Four of these raise a robot's deck with 400 kg on it. Each sits on the end of a lift shaft and carries a roller that runs in a slotted plate under the deck.

- Stroke 75 mm in half a turn; all four must lift alike.
- Shaft 25 mm, with a key 8 mm wide standing 3 mm proud.
- Roller: bought cam follower, 32 mm diameter, stud 12 mm with M12x1.5 thread. The stud is 25 mm long, its first 11 mm plain. It is screwed in from outside after the deck is on.
- Room along the shaft: 21.7 mm, from the neighbouring hub to the slotted plate.
- The key's straight flanks reach 13 mm beyond the neighbouring hub.
- Worst load on one roller, with the load off-centre: 1.8 kN while lifting, 2.5 kN at the top when the robot brakes.
- It must not creep along the shaft.
- 1,600 a year.

Half a turn for 75 mm fixes the throw at 37.5 mm. What levels the deck is that all four throws agree, so the outline is laser-cut from 19.05 mm C45 and both bores are finished in one set-up.

The thickness leaves 2.6 mm to the slotted plate. It gives the stud 11 mm of reamed bore for its plain shank and 8 mm of thread behind. At 1.8 kN the torque is 68 N m. On the key that is 5.4 kN over 3 x 13 mm, about 140 MPa, which C45 bears with more in hand than mild steel.

The hub is 48 mm across and leaves 8 mm over the keyway. The roller's end is rounded to 15 mm, a little smaller than the roller. An M6 set screw through the hub presses on the key and stops the crank from creeping.

The model, in build123d:

```python
"""Crank. The follower's stud is screwed in from outside, through the yoke; its shank bears in the reamed mouth of the thread."""

import math
from build123d import *

CRANK_T = 19.05
STROKE = 75
SHAFT_D = 25
THROW = STROKE / 2
KEYS = {14: (5, 5, 3, 2.3), 19: (6, 6, 3.5, 2.8), 20: (6, 6, 3.5, 2.8), 25: (8, 7, 4, 3.3)}  # DIN 6885: width, height, depth in shaft and hub
CRANK_R = 24
ROLLER_D = 32
ROLLER_STUD = 12


def polar(radius, degrees, x=0, y=0):
    return x + radius * math.cos(math.radians(degrees)), y + radius * math.sin(math.radians(degrees))


def facing(point, way):
    """A place whose z axis points along way; its x axis points up, unless way does."""
    return Plane(point, x_dir=(1, 0, 0) if way[2] else (0, 0, 1), z_dir=way).location


def holes(points, d):
    with Locations(*points):
        Circle(d / 2, mode=Mode.SUBTRACT)


def block(x0, x1, y0, y1, z0, z1, mode=Mode.ADD):
    with Locations(((x0 + x1) / 2, (y0 + y1) / 2, (z0 + z1) / 2)):
        Box(abs(x1 - x0), abs(y1 - y0), abs(z1 - z0), mode=mode)


def cross_holes(places, d, depth):
    with Locations(*places):
        Cylinder(d / 2, 2 * depth, mode=Mode.SUBTRACT)


def keyway(d, z0, z1):
    width, _, _, depth = KEYS[d]
    block(0, d / 2 + depth, -width / 2, width / 2, z0, z1, Mode.SUBTRACT)


with BuildPart() as crank:
    with BuildSketch():
        Circle(CRANK_R)
        with Locations((-THROW, 0)):
            Circle(ROLLER_D / 2 - 1)
        lean = math.degrees(math.acos((ROLLER_D / 2 - 1 - CRANK_R) / THROW))
        Polygon(polar(CRANK_R, lean), polar(ROLLER_D / 2 - 1, lean, -THROW), polar(ROLLER_D / 2 - 1, -lean, -THROW), polar(CRANK_R, -lean), align=None)
        holes([(0, 0)], SHAFT_D)
        holes([(-THROW, 0)], ROLLER_STUD)
    extrude(amount=CRANK_T)
    keyway(SHAFT_D, 0, CRANK_T)
    cross_holes([facing((CRANK_R, 0, CRANK_T / 2), (1, 0, 0))], 6, CRANK_R / 2)

result = crank.part
```
